The rear half of each suspension rocker is a straight member. It falls rearward at 20° from the apex, where it is welded to a front tube, 22 mm square with 1.5 mm walls, that rises to the apex at 22.5°.

Along the member from the apex, a cross hub of 17.96 mm diameter is welded through it at 24 mm. A cross sleeve of 15.96 mm is welded through at 392 mm, for the bogie's pivot. The bogie's end stops need something 22 mm deep to meet behind that pivot, with room for 21 mm.

The bogie loads the pivot with 44 N. Three motor leads with fixed 9 by 10 mm plugs must travel inside between the two pivots, through grommets for 16 mm holes. We build two a year, for use outdoors in dry weather.

A welded corner is simplest between equal sections, so this is the same 22 × 1.5 mm square tube, in weldable 6061-T6. The bend is 42.5°, so the end is sawn at half of that, 21.25°, and the two faces match.

Hub and sleeve go through drilled holes of 18 and 16 mm. They nearly fill the tube's 19 mm bore, so no plug can pass them. The leads therefore enter and leave between them, through 16 mm holes in the top wall at 80 and 340 mm.

The tube runs 20 mm past the rear pivot, and this stub meets the bogie's stops.

The stress is highest at the hole at 80 mm. There, 43.8 N acts at 312 × cos 20° = 293 mm, which makes 12.8 N m. With the top wall cut, 410 mm³ remains, and the stress is 31 MPa. The hole's edge is also well clear of the hub's weld, where the alloy softens.

The part in CadQuery (millimetres):

```python
"""Rocker rear tube."""

import math
import cadquery as cq

TUBE, TUBE_WALL = 22, 1.5
FRONT_SLOPE, REAR_SLOPE = 22.5, 20
REAR_RUN = 392
PIVOT_RUN, STUB = 24, 20  # apex to rocker pivot; tube past the bogie pivot
LEAD_HOLE = 16
REAR_LEADS = (80, 340)
HUB_OD = 18
SLEEVE_OD = 16

MITRE = (FRONT_SLOPE + REAR_SLOPE) / 2


def square_tube(start, end, start_mitre=0, end_mitre=0):
    """The mitres shorten its underside."""
    half = TUBE / 2
    a, b = half * math.tan(math.radians(start_mitre)), half * math.tan(math.radians(end_mitre))
    bore = TUBE - 2 * TUBE_WALL
    outside = (
        cq.Workplane("YZ")
        .polyline([(start + a, -half), (end - b, -half), (end + b, half), (start - a, half)])
        .close()
        .extrude(half, both=True)
    )
    inside = (
        cq.Workplane("XZ", origin=(0, end + TUBE, 0))
        .rect(bore, bore)
        .extrude(end - start + 2 * TUBE)
    )
    return outside.cut(inside)


def make_rocker_rear_tube():
    hub = cq.Workplane("YZ").center(PIVOT_RUN, 0).circle(HUB_OD / 2).extrude(TUBE, both=True)
    sleeve = cq.Workplane("YZ").center(REAR_RUN, 0).circle(SLEEVE_OD / 2).extrude(TUBE, both=True)
    leads = (
        cq.Workplane("XY")
        .pushPoints([(0, y) for y in REAR_LEADS])
        .circle(LEAD_HOLE / 2)
        .extrude(TUBE)
    )
    return square_tube(0, REAR_RUN + STUB, start_mitre=MITRE).cut(hub).cut(sleeve).cut(leads)


result = make_rocker_rear_tube()
```
